- Joins the two main landing legs of a 120 kg aircraft to its body.
- Datum: middle of the beam's underside; x across the aircraft, z up.
- Stands between two upright aluminium plates 76 mm apart, bonded and held by four M10 bolts at x ±62, z 37.5. Their nuts go inside the beam.
- The legs lie flat against the underside, one to each side, 25 mm thick. M10 bolts come up through them on the centre line at x ±22 and ±102, into a separate threaded bar, 232 × 22 × 12 mm, bonded to the floor inside the beam. Over its middle 88 mm the bar is 62 mm wide, which takes the inner bolts' pull to the beam's side walls.
- Landing: 2.8 kN upward at each wheel, 835 mm from the centre.
- Air scoops start at x ±128.
- Wet and salty from below.
- Four a year.

The wheel's lever is what sizes this beam. Each leg pivots on the beam's end, 120 mm out, and pulls on its inner bolt at 22 mm: 2.8 kN × 813 / 98 is about 23 kN up at the edge and 20 kN down at the bolt. In the middle that leaves about 2.2 kN m.

An open channel 55 mm high with 6 mm walls carries it at roughly 250 MPa in its top edges. That asks for 7075-T6, with a yield near 500, and I mill it from bar. The channel runs out at both ends, so the cutter passes straight through. Bare 7075-T6 pits in salt water and can crack there under stress, so the milled beam is anodised all over, about 10 µm thick and left unsealed so that glue and primer hold. Then it is primed and painted everywhere but where it is bonded: on the floor under the threaded bar, and on the two sides as far as the plates cover them. The plates' lower edges follow the belly and leave up to about 35 mm of each side open to the spray near the ends, so the paint runs up to those edges. Where the legs and the side nuts bear, and in the holes, the beam has primer only: thick paint creeps under load and slackens the bolts.

It is open at the top so that the threaded bar drops in and a spanner reaches the side nuts. The outside width is 76 mm, to seat metal on metal between the plates. Length is 240 mm: longer would spread the leg's couple, but the scoops begin 8 mm beyond. Side holes are 10.2 mm, close on the bolts; those in the floor are 10.5 mm, so that the legs go on easily.

The model, in FreeCAD:

```python
"""Gear beam. Bonded and bolted between the two upright plates, metal on metal.

Milled from 7075-T6 and anodised all over, then primed and painted except where it is bonded; primer only under the legs and the side nuts, and in the holes.
"""

import FreeCAD as App
import Part
from FreeCAD import Vector

AXLE_BORE = 10.5
BOW_TOP = 407.5
CHANNEL_LENGTH, CHANNEL_WIDTH, CHANNEL_HEIGHT, CHANNEL_WALL = 240, 76, 55, 6
BOW_BOLT_X = (22, 102)
CHANNEL_BOLT_X = 62
CHANNEL_BOLT_Z = 445
CHANNEL_BOLT_HOLE = 10.2

BOW_BOLTS = [Vector(s * x, 0, 0) for s in (1, -1) for x in BOW_BOLT_X]
BEAM_BOLTS = [(Vector(x, s * CHANNEL_WIDTH / 2, CHANNEL_BOLT_Z - BOW_TOP), Vector(0, -s, 0)) for s in (1, -1) for x in (CHANNEL_BOLT_X, -CHANNEL_BOLT_X)]
BEAM_BORES = [
    *(Part.makeCylinder(AXLE_BORE / 2, CHANNEL_WALL + 4, at) for at in BOW_BOLTS),
    *(Part.makeCylinder(CHANNEL_BOLT_HOLE / 2, CHANNEL_WALL + 4, at, way) for at, way in BEAM_BOLTS),
]

beam = Part.makeBox(CHANNEL_LENGTH, CHANNEL_WIDTH, CHANNEL_HEIGHT, Vector(-CHANNEL_LENGTH / 2, -CHANNEL_WIDTH / 2, 0))
channel = Part.makeBox(
    CHANNEL_LENGTH,
    CHANNEL_WIDTH - 2 * CHANNEL_WALL,
    CHANNEL_HEIGHT,
    Vector(-CHANNEL_LENGTH / 2, -CHANNEL_WIDTH / 2 + CHANNEL_WALL, CHANNEL_WALL),
)
beam = beam.cut(channel)
for bore in BEAM_BORES:
    beam = beam.cut(bore)

result = beam.removeSplitter()
Part.show(result)
```
